Two of the four rotors on a 41 g toy quadcopter turn anticlockwise seen from above, and this is their propeller. It sits directly on a motor shaft of 1 mm diameter that stands 5 mm out of the motor's front face; a fixed housing of 8.9 mm diameter reaches 0.9 mm above that face, and fixed arms run out from it under the blades, reaching to 0.3 mm below that face. The rotor turns in a round opening of 49 mm and must clear it by 2 mm. It has to lift 0.10 N in hover at about 19,500 rpm and 0.17 N at 25,500 rpm, on as little torque as possible. It will strike curtains and fingers. The motor can be supported from behind during assembly. Yearly need: 400,000.

The opening less 2 mm a side allows 45 mm, and I use 44.6 mm, since a larger disc lifts on less power. Two blades twist from 28° at the root to 13° at the tip, with a chord of up to 8.6 mm and 5% camber.

PP bends when it hits something. At full speed each blade pulls about 7.5 N (0.083 g at 12.7 mm radius), only 2 to 3 MPa at its root. The blade is 0.72 mm thick so that the mould fills; the leading edge is tapered to cut drag, while the trailing edge stays full.

The hub has a 0.95 mm bore, pressed onto the shaft by 0.05 mm. The bore is blind and 3.2 mm deep, so it stops on the shaft's end and leaves 0.9 mm over the housing without a gauge. Outside the housing the blades' trailing edges dip 0.5 mm below the hub's foot and still pass about 1.6 mm over the arms. The hub is cored from below to side walls of about 0.8 mm, which saves weight. The crown above the core stays solid, 1.6 to 2.8 mm thick, and can sink or hold a void. The mould must therefore be gated in the middle of the crown, so that this lump is packed until the gate freezes, and first mouldings should be cut through there.

CAD program (FreeCAD, mm):

```python
"""Propeller CCW.

The solid's z = 0 is the hub's foot, 1.8 mm above the motor's front face, and +z is up.
POD_TOP, MOTOR_Z, HUB_Z, HUB_SHOULDER, HUB_TOP and BLADE_Z are heights in the aircraft; MOTOR_Z is the motor's front face, and the pod is the fixed housing.
"""

import math
import FreeCAD as App
import Part
from FreeCAD import Vector

POD_TOP = 30.6
POD_LIP = 0.9
HUB_R, HUB_Z, HUB_SHOULDER, HUB_TOP = 3.4, 31.5, 34.5, 37.5
HUB_GRIP = 0.05
HUB_WALL, HUB_CORE_H = 0.75, 3.4  # cored from below
BLADE_Z, BLADE_T, BLADE_CAMBER = 33.2, 0.72, 0.05
AEROFOIL = [(0, 1), (0.25, 1), (0.5, 1), (0.75, 1), (0.87, 0.96), (0.93, 0.8), (0.97, 0.56), (1, 0.28)]  # share of the chord from the trailing edge, of the thickness
BLADE = [(2, 3.6, 28), (5, 5.6, 28), (8, 7.8, 25), (11, 8.6, 21), (14, 8.4, 18), (17, 7.6, 16), (20, 6.2, 14), (21.6, 4.6, 13), (22.3, 2.6, 13)]  # radius, chord, pitch angle
SHAFT_D = 1
SHAFT_OUT = 5
MOTOR_Z = POD_TOP - POD_LIP
HUB_BORE_L = MOTOR_Z + SHAFT_OUT - HUB_Z  # the propeller stops on the shaft's end, 0.9 mm above the pod


def tan(degrees):
    return math.tan(math.radians(degrees))


def peg(x, y, d, z0, z1, flare):
    """A cone that has diameter d at z0 and widens toward z1 by the angle flare."""
    radii = (d / 2, d / 2 + abs(z1 - z0) * tan(flare))
    return Part.makeCone(*(radii if z1 > z0 else radii[::-1]), abs(z1 - z0), Vector(x, y, min(z0, z1)))


def blade_line(radius, chord, pitch, side=0):
    """From the trailing to the leading edge: a blade's camber line, or its upper (1) or lower (-1) face."""
    c, s = math.cos(math.radians(pitch)), math.sin(math.radians(pitch))
    points = []
    for station, share in AEROFOIL:
        along, bow = (station - 0.5) * chord, BLADE_CAMBER * chord * (4 * station * (1 - station) - 0.5)
        lift = side * share * BLADE_T / 2 / c
        points.append(Vector(radius, along * c - bow * s, BLADE_Z - HUB_Z + lift + along * s + bow * c))
    return points


def tangent_arc(start, end, tangent):
    """An arc of less than half a turn in the XZ plane that leaves start along tangent and bends toward the axis."""
    chord = end - start
    inward = Vector(-tangent.z, 0, tangent.x).normalize()
    radius = chord.dot(chord) / (2 * chord.dot(inward))
    centre = start + inward * radius
    outward = ((start + end) * 0.5 - centre).normalize()
    return Part.Arc(start, centre + outward * radius, end).toShape()


def make_propeller_ccw():
    stations = [station for station, _ in AEROFOIL]
    sections = []
    for radius, chord, pitch in BLADE:
        faces = []
        for side in (1, -1):
            points = blade_line(radius, chord, pitch, side)
            curve = Part.BSplineCurve()
            curve.interpolate(Points=points, Parameters=stations)
            faces.append((points, curve.toShape()))
        (above, upper), (below, lower) = faces
        leading = Part.makeLine(above[-1], below[-1])
        trailing = Part.makeLine(below[0], above[0])
        sections.append(Part.Wire([upper, leading, lower, trailing]))
    blade = Part.makeLoft(sections, True, False, False, 8)

    bore, shoulder, top = (SHAFT_D - HUB_GRIP) / 2, HUB_SHOULDER - HUB_Z, HUB_TOP - HUB_Z
    outline = [(0.5, top), (0, top), (0, HUB_BORE_L), (bore, HUB_BORE_L), (bore, 0.3), (bore + 0.3, 0), (HUB_R - 0.3, 0), (HUB_R, 0.3), (HUB_R, shoulder)]
    points = [Vector(x, 0, z) for x, z in outline]
    dome = tangent_arc(points[-1], points[0], Vector(-0.05, 0, 1))
    profile = Part.Face(Part.Wire(Part.makePolygon(points).Edges + [dome]))
    hub = profile.revolve(Vector(0, 0, 0), Vector(0, 0, 1), 360)

    opposite = blade.rotated(Vector(0, 0, 0), Vector(0, 0, 1), 180)
    propeller = hub.multiFuse([blade, opposite]).removeSplitter()
    core = peg(0, 0, 2 * (HUB_R - HUB_WALL - 0.1), HUB_CORE_H, -1, 1).cut(peg(0, 0, SHAFT_D + 2 * HUB_WALL, -1, HUB_CORE_H + 1, 1))
    return propeller.cut(core).removeSplitter()


result = make_propeller_ccw()
Part.show(result)
```
